At the back of the oven, a removable cover closes the bay with the 380 V switchgear. The breakers must be worked with the cover on, and no finger may reach live parts.

Take the centre of the bay's opening as origin, on the wall's outer face; x runs with the belt, z up, in mm.

- Opening: 276 x 168. M4 nuts in the wall at x 0 and ±130, z ±91. Toothed washers under the screw heads bite through the paint and earth the cover, so that a loose wire can't make it live.
- Switchgear: a row of fronts 126 wide and 45 high, centred at x -29, z -6. They stand 4 to 12 proud of the wall; the bodies, 85 high but no wider, begin 12 behind it.
- Beside the opening, a hinge leaf starts at x 152 and a cable gland at x -150.
- A fan elsewhere blows 21 m³/h into the same hollow wall. Part of that air should leave here.

Fitters take the cover off for service. We build 400 ovens a year.

The cover is a flat plate, 292 x 196, laser-cut from 1.2 mm DC01 and powder-coated. It carries no load, so it needs no folds.

It laps the opening by only 8 mm at the sides, because the hinge and the gland stand close: 6 mm and about 4 mm remain. Above and below it laps 14 mm, and the six screws go there, through 4.5 mm holes.

One window of 128 x 47 lets the whole row of fronts through with about 1 mm of air all round. The breakers can be switched from outside, and the gap is far too small for a finger. The taller bodies behind close it off above and below; at the two ends the narrow gap alone keeps fingers out.

Warm air gathers at the top, so the outlet is a row of 16 upright slots centred 55 above the middle. Each is 30 x 4, again too narrow for a finger. Together they open about 1870 mm².

CAD program (build123d, mm):

```python
"""Mains panel. Origin and x are the brief's; here y is up, and z points into the oven."""

from build123d import *

SKIN = 1.2  # painted panels
PLATE = 5
CLEAR = {3: 3.4, 3.5: 4, 4: 4.5, 5: 5.5, 6: 6.6, 8: 8.4, 10: 11, 12: 13, 14: 14.5}  # clearance hole for each thread
BAYS = [(-532, 276), (-40, 490), (507, 384)]  # middle and length: mains, relays, drive
BAY_Z, BAY_H, BAY_LAP = 102, 168, 14
VENT_L, VENT_W, VENT_PITCH = 30, 4, 12
RAIL_X = -532
RAIL_Z = 96
MODULE_W = 18
BREAKER_X = -65


def pad(size, z0, z1, radius=0, points=((0, 0),), plane=Plane.XY, mode=Mode.ADD):
    """Rectangles on the plane, extruded from z0 to z1."""
    with BuildSketch(plane.offset(z0)) as outline:
        with Locations(*points):
            if radius:
                RectangleRounded(*size, radius)
            else:
                Rectangle(*size)
    extrude(outline.sketch, z1 - z0, dir=plane.z_dir, mode=mode)


def boss(d, z0, z1, points=((0, 0),), plane=Plane.XY, mode=Mode.ADD):
    """Circles on the plane, extruded from z0 to z1."""
    with BuildSketch(plane.offset(z0)) as outline:
        with Locations(*points):
            Circle(d / 2)
    extrude(outline.sketch, z1 - z0, dir=plane.z_dir, mode=mode)


def pierce(plane, points, d, depth=PLATE):
    boss(d, -depth, depth, points, plane, Mode.SUBTRACT)


def window(plane, points, size, radius=0, depth=PLATE):
    pad(size, -depth, depth, radius, points, plane, Mode.SUBTRACT)


def slots(plane, points, length, width, rotation=0):
    with BuildSketch(plane) as outline:
        with Locations(*points):
            SlotOverall(length, width, rotation=rotation)
    extrude(outline.sketch, PLATE, both=True, mode=Mode.SUBTRACT)


def vents(plane, centres, count):
    slots(plane, [(x + (k - (count - 1) / 2) * VENT_PITCH, y) for x, y in centres for k in range(count)], VENT_L, VENT_W, 90)


def bay_screws(length):
    return [(x * (length / 2 - 8), side * (BAY_H + BAY_LAP) / 2) for x in (-1, 0, 1) for side in (-1, 1)]


def bay_panel(length):
    """A rear cover, with its inner face on z = 0."""
    pad((length + 16, BAY_H + 2 * BAY_LAP), -SKIN, 0, 4)
    pierce(Plane.XY, bay_screws(length), CLEAR[4])


x, length = BAYS[0]
with BuildPart() as panel:
    bay_panel(length)
    window(Plane.XY, [(RAIL_X + BREAKER_X + 2 * MODULE_W - x, RAIL_Z - BAY_Z)], (7 * MODULE_W + 2, 47))  # DIN 43880 fronts
    vents(Plane.XY, [(0, 55)], 16)

result = panel.part
```
